A crimping tool sets the depth of its contacts with an M8 x 1.25 screw, and this part carries that screw on the head. Heights are from the cheek's outer face, which has a 13 mm hole on the axis, 2.5 mm deep. The screw has a plain 5.4 mm tip. Its thread begins 20.5 mm above the face and moves down to 12 mm over the 8.5 mm of adjustment. At the lowest setting the underside of its knob is 40.5 mm up, with a 6 mm lock nut between knob and housing. Four M3 screws come through the cheek at 14.3 mm radius, every 90 degrees, and reach 3.5 mm past the face; they also clamp the head together. Loads on the screw are by hand only. The part should be light, as it stands out from the tool. 4,000 are needed yearly.

The screws can hold only in this part, so its flange is tapped: 4 mm thick, to give M3 a full diameter of thread. It is 35 mm across, which leaves 1.7 mm outside the holes. A 12.92 mm spigot, 2.4 mm long, centres it in the cheek.

The tube ends 34.5 mm above the face, so the nut just fits under the knob at the lowest setting. Its M8 thread starts 10 mm up, 2 mm below the lowest point that the screw's thread reaches. Below it the bore narrows to 5.6 mm and steadies the tip.

The tube is 16 mm across, with a 3 mm fillet at its foot that stays clear of the tapped holes. I turn it from 6061-T6 bar and drill the flange in a jig. Aluminium keeps it light, but its threads will wear sooner than steel.

The model, in FreeCAD:

```python
"""Locator housing. z = 0 is the middle of the head, 7.5 mm below the cheek's outer face; the tube points to +z."""

import math

import FreeCAD as App
import Part
from FreeCAD import Vector

SHEET = 2.5
INSIDE = 5
OUTSIDE = INSIDE + SHEET
M3 = 3
BOLT_R, BOLT_ANGLE = 14.3, 15
BORE, SPIGOT_D = 5.6, 13
FIT = 0.04
FLANGE_D, FLANGE_T, TUBE_D, TUBE_TOP, TUBE_FILLET = 35, 4, 16, 42, 3
M8 = 8
M8_DRILL = 6.8
TAP_BOTTOM, DRILL_BOTTOM = 17.5, 14

r, spigot, top, tube = FLANGE_D / 2, SPIGOT_D / 2 - FIT, OUTSIDE + FLANGE_T, TUBE_D / 2
profile = [(BORE / 2, INSIDE + 0.1), (spigot, INSIDE + 0.1), (spigot, OUTSIDE), (r, OUTSIDE), (r, top - 0.4), (r - 0.4, top), (tube, top),
           (tube, TUBE_TOP - 0.4), (tube - 0.4, TUBE_TOP), (M8 / 2, TUBE_TOP), (M8 / 2, TAP_BOTTOM),
           (M8_DRILL / 2, TAP_BOTTOM), (M8_DRILL / 2, DRILL_BOTTOM), (BORE / 2, DRILL_BOTTOM - 0.3)]
wire = Part.makePolygon([Vector(x, 0, z) for x, z in profile + profile[:1]])
housing = Part.Face(wire).revolve(Vector(0, 0, 0), Vector(0, 0, 1), 360)

root = [e for e in housing.Edges
        if isinstance(e.Curve, Part.Circle)
        and abs(e.Curve.Center.z - top) < 0.01 and abs(e.Curve.Radius - tube) < 0.01]
housing = housing.makeFillet(TUBE_FILLET, root)

sink = 0.6 / 2
for i in range(4):
    a = math.radians(BOLT_ANGLE + 90 * i)
    x, y = BOLT_R * math.cos(a), BOLT_R * math.sin(a)
    housing = housing.cut(Part.makeCylinder(M3 / 2, FLANGE_T + 2, Vector(x, y, OUTSIDE - 1)))
    housing = housing.cut(Part.makeCone(M3 / 2, M3 / 2 + sink, sink, Vector(x, y, top - sink)))

result = housing
Part.show(result)
```
